A small gear movement turns the pointer of our vacuum gauge. Its rear plate exists; you design the front one, which holds the front ends of both shafts.

With the pinion's axis as origin, seen from the front, the plate rests on two brass pillars at (-8.6, 0) and (24, -5). They have 4 mm shoulders and 2.5 mm tails that stand about 2 mm above the shoulders, to be riveted over. The pinion's journal is 2.16 mm in diameter at (0, 0) and runs on through the plate to the pointer. The sector arbor's pivot is 1.96 mm at (22.9, -14.3). Both are steel and must turn with as little friction as possible, without oil.

The dial's back is 3 mm in front of the pillar shoulders. The dial's posts stand below y = -23, and the tip of a moving screw passes beyond x = 30.9. With the pointer jammed, the arbor presses with about 3 N and the pinion with 1 N. Temperatures run from -50 to +60 °C. 20,000 a year.

The plate only has to hold two shafts in place, so it is a plain flat blanking. Brass lets steel pivots run dry, directly in the sheet.

It is 1 mm thick. The arbor then presses with 3 / (1.96 × 1) = 1.5 MPa, little for a slow bearing. About 1 mm of each pillar tail stands through for riveting, and 2 mm remain between plate and dial for the riveted heads.

The pillar holes are punched at 2.6 mm. The bearing holes are reamed afterwards to 2.2 and 2 mm, which gives each shaft 0.04 mm of play; punching alone would leave them rough.

The outline is a six-sided shape drawn closely round the four holes, with 2.5 mm corners. At least 2.2 mm of metal is left beside each hole, so riveting does not bulge the edge. It ends at x = 27.5 and y = -19.6, clear of the moving screw and the dial's posts.

The part in OpenSCAD (millimetres):

```openscad
// Front plate.

$fn = 96;

MODULE = 0.3;
PINION_TEETH = 15;
SECTOR_TEETH = 165;
PLATE_T = 1;
ARBOR_ANGLE = -32;
ARBOR = MODULE * (PINION_TEETH + SECTOR_TEETH) / 2 * [cos(ARBOR_ANGLE), sin(ARBOR_ANGLE)];
PIVOT_D = 2;
JOURNAL_D = 2.2;
ANCHOR_R = 6.6;
PILLAR_D = 4;
PILLARS = [[-ANCHOR_R - PILLAR_D / 2, 0], [24, -5]];

eps = 0.01;

module rounded(points, r) {
    offset(r = r) offset(delta = -r) polygon(points);
}

module holes(places, d) {
    for (p = places)
        translate([p[0], p[1], -eps])
            cylinder(h = PLATE_T + 2 * eps, d = d);
}

difference() {
    linear_extrude(height = PLATE_T)
        rounded([[-12.5, -3], [22, -20], [27.5, -16], [27.5, -1], [0, 4.5], [-12.5, 3.5]], 2.5);
    holes(PILLARS, 2.6);
    holes([ARBOR], PIVOT_D);
    holes([[0, 0]], JOURNAL_D);
}
```
